A robot joint finds its angle at switch-on by comparing two magnets, one on the motor's rotor and one on an idler that this gear drives; their relative angle must repeat only after 39 rotor turns and must tell each of those turns apart. The rotor's gear has 40 teeth of module 0.4, 20°, thinned by 0.05 mm, is 2 mm wide and turns at up to 3,800 rpm, 15.8 mm from the idler's axis. The idler's spindle offers a knurled seat 7 mm across and 2 mm long, level with the rotor's gear, with a flat 3.2 mm from its axis. There is no lubrication and hardly any load, the aluminium housing reaches 80 °C, and 1,500 are needed a year.

At 15.8 mm between axes and module 0.4 the two gears share 79 teeth, so this one has 39. Against 40 it gains 1/39 of a turn, or 9.2°, on each rotor turn, and the pattern closes after 39.

Acetal runs dry against its mate and doesn't disturb the magnets. It is turned from rod, broached and hobbed. Acetal grows more than the aluminium between the axes: over 60 K the mesh tightens by about 0.06 mm. The teeth are therefore thinned by 0.05 mm, which with the mate's gives 0.1 mm of play. At the 7.8 mm pitch radius that is 0.7°, far less than the 9.2° that must be told apart.

The bore is 6.92 mm, a press of 0.08 mm that the knurl bites into, and its flat keeps the gear from slipping round, which would falsify the angle.

The part in CadQuery (millimetres):

```python
"""Idler gear."""

import math
import cadquery as cq

KNURL_PRESS = 0.08
ENCODER_MODULE = 0.4
IDLER_TEETH = 39
ENCODER_THINNING = 0.05
ENCODER_GEAR_Z, GEAR_SEAT_D, GEAR_FLAT = (15.1, 17.1), 7, 3.2


def polar(r, angle):
    return r * math.cos(math.radians(angle)), r * math.sin(math.radians(angle))


def tip_d(module, teeth):
    return module * (teeth + 2)


def toothed(plane, module, teeth, thinning, inner, outer):
    """Involute teeth of 20 degrees between two radii; the first tooth stands on +X."""
    pressure, pitch_r = math.radians(20), module * teeth / 2
    base_r = pitch_r * math.cos(pressure)
    involute = lambda a: math.tan(a) - a
    thick = module * math.pi / 2 - thinning
    half = lambda r: math.degrees(thick / 2 / pitch_r + involute(pressure) - involute(math.acos(min(base_r / r, 1))))
    foot = max(inner, base_r)
    middle = 0.55 * foot + 0.45 * outer
    gap = 360 / teeth
    outline = plane.moveTo(*polar(inner, -half(foot)))
    for k in range(teeth):
        at = 360 * k / teeth
        if foot > inner:
            outline = outline.lineTo(*polar(foot, at - half(foot)))
        outline = (
            outline
            .threePointArc(polar(middle, at - half(middle)), polar(outer, at - half(outer)))
            .threePointArc(polar(outer, at), polar(outer, at + half(outer)))
            .threePointArc(polar(middle, at + half(middle)), polar(foot, at + half(foot)))
        )
        if foot > inner:
            outline = outline.lineTo(*polar(inner, at + half(foot)))
        outline = outline.threePointArc(polar(inner, at + gap / 2), polar(inner, at + gap - half(foot)))
    return outline.close()


def spur(plane, module, teeth, thinning):
    return toothed(plane, module, teeth, thinning, module * (teeth / 2 - 1.25), tip_d(module, teeth) / 2)


def flatted(plane, d, flat):
    """A round with one flat toward -X."""
    y = math.sqrt((d / 2) ** 2 - flat**2)
    return plane.moveTo(-flat, -y).threePointArc((d / 2, 0), (-flat, y)).close()


teeth = IDLER_TEETH
start, end = ENCODER_GEAR_Z
plane = cq.Workplane("XY", origin=(0, 0, start))

bore = flatted(plane, GEAR_SEAT_D - KNURL_PRESS, GEAR_FLAT).extrude(end - start)
gear = spur(plane, ENCODER_MODULE, teeth, ENCODER_THINNING).extrude(end - start).cut(bore)

result = gear
```
